A crawler with six feet walks on two sets of three that take turns. Each foot turns endlessly on an axle that must stay 65 mm above flat ground, must hand over to the other set without a drop, and must have an edge that hooks a 40 mm step.

Hub, measured from the axle: a round nose 24.96 across; a flange behind the foot, 21 in radius, with four M3 threads on a 34 circle at 28 and 84 degrees either side of the foot's centre line, and a 2.5 dowel at 56 degrees, standing 3.5 proud. The foot may be up to 8 thick.

Torque reaches 2 N m, and a landing 770 N in the foot's plane. Stones, grit, water. Keep it light; 120 a year.

Two sets that take turns need at least 180 degrees of tread each. I give the foot 210 degrees at a radius of 65 mm. With tips rounded to 2 mm, 206 remain, so both sets touch for 26 degrees at each handover. The straight flanks are the edges that hook a step.

It is routed from 4 mm phenolic laminate and weighs about 42 g; aluminium would be 80. Notch, holes and tread are cut in one set-up, so the tread runs true to the axle.

The 25 mm notch embraces the nose by more than a half circle and so centres the foot. The screws are countersunk, so no head stands proud to catch stones. The dowel fixes the angle; if it took all the torque it would carry 2 / 0.017 = 118 N.

The model, in CadQuery:

```python
"""Sector wheel."""

import math
import cadquery as cq

WHEEL_R, WHEEL_T, SECTOR = 65, 4, 210
BOSS_D, TIP_R = 25, 2  # the boss is the hub's nose, which the sector embraces
M3_CLEAR = 3.4
M3_SINK = 6.72
DOWEL_FREE = 2.53
HUB_PCD, HUB_HOLE_STEP = 34, 56


def polar(radius, angle):
    return radius * math.cos(math.radians(angle)), radius * math.sin(math.radians(angle))


HUB_DOWEL = polar(HUB_PCD / 2, HUB_HOLE_STEP)

wheel = (
    cq.Workplane("XY")
    .moveTo(*polar(WHEEL_R, -SECTOR / 2))
    .threePointArc((WHEEL_R, 0), polar(WHEEL_R, SECTOR / 2))
    .lineTo(*polar(BOSS_D / 2, SECTOR / 2))
    .threePointArc((BOSS_D / 2, 0), polar(BOSS_D / 2, -SECTOR / 2))  # more than a half circle, so it centres the wheel
    .close()
    .extrude(WHEEL_T)
)
wheel = wheel.edges("|Z").edges("<X").fillet(TIP_R)
wheel = wheel.edges("|Z").edges(">X").fillet(TIP_R / 2)

wheel = (
    wheel.faces(">Z")
    .workplane(origin=(0, 0, WHEEL_T))
    .polarArray(HUB_PCD / 2, -1.5 * HUB_HOLE_STEP, HUB_HOLE_STEP, 4, fill=False, rotate=False)
    .cskHole(M3_CLEAR, M3_SINK, 90)
    .faces(">Z")
    .workplane(origin=(0, 0, WHEEL_T))
    .pushPoints([HUB_DOWEL])
    .hole(DOWEL_FREE)
)

result = wheel
```
